A silver band runs round the bottom of a cone-shaped camera body, like the collar of a space suit. It hides the joint between the body and its floor, and the air inlets. The body turns; the foot below stands still. Heights are from the table.

- Cone: lower edge at 16.7 mm high, 90.6 mm outside, wall 2 mm, sides leaning in by 12°
- Floor of the body: 88.8 mm across, from 11.5 to 14.9 mm high, put in from below after this part
- Air slots in that floor, 1.5 mm wide, at radius 41.2 mm: hidden from view, but open to the room
- Foot: 79.5 mm across, up to 9.7 mm high
- Camera's turning circle: 120 mm at most
- No load but handling
- 30,000 a year, with a satin silver face

Only looks and air flow matter here, so it is an ABS moulding painted satin silver. It is gated on the inner lip, where the cone hides the mark.

The outside is 93.5 mm at the bottom and narrows slightly to the top, which stands about 1 mm proud of the cone. That step makes it read as a separate band and hides small errors in the fit.

The skirt is 1.7 mm thick and hangs down to 9.2 mm, half a millimetre below the foot's top, so no one sees the slots. Between skirt and foot an annular gap of 5.3 mm lets air in.

At the top a ledge, 1.5 mm thick, reaches in under the cone's edge. A lip on it stands 1.3 mm up inside the cone and centres the ring for bonding. The floor's rim ends 0.3 mm below the ledge, so the ring cannot drop even if the bond fails.

CAD program (CadQuery, mm):

```python
"""Base ring."""

import cadquery as cq

RING_R, RING_TOP_R, RING_Z, RING_TOP = 46.75, 46.35, 9.2, 16.7
RING_WALL, RING_LEDGE, RING_LIP_IN, RING_LIP_H = 1.7, 15.2, 41.9, 1.3


def outline(*points):
    """A flat sketch through points (a, b) or (a, b, radius); on XZ it is the half section of a round piece."""
    sketch = cq.Sketch().face(cq.Wire.makePolygon([cq.Vector(c[0], c[1], 0) for c in points], close=True))
    for a, b, radius in (c for c in points if len(c) == 3):
        sketch = sketch.vertices(cq.selectors.NearestToPointSelector((a, b, 0))).fillet(radius).reset()
    return sketch


lip = RING_LIP_IN + 1.05
section = outline(
    (RING_R, RING_Z, 0.5),
    (RING_TOP_R, RING_TOP, 0.6),
    (lip, RING_TOP),
    (lip - 0.1, RING_TOP + RING_LIP_H),
    (RING_LIP_IN, RING_TOP + RING_LIP_H),
    (RING_LIP_IN, RING_LEDGE),
    (RING_TOP_R - RING_WALL, RING_LEDGE, 0.3),
    (RING_R - RING_WALL, RING_Z, 0.3),
)

result = cq.Workplane("XZ").placeSketch(section).revolve(360, (0, 0, 0), (0, 1, 0))
```
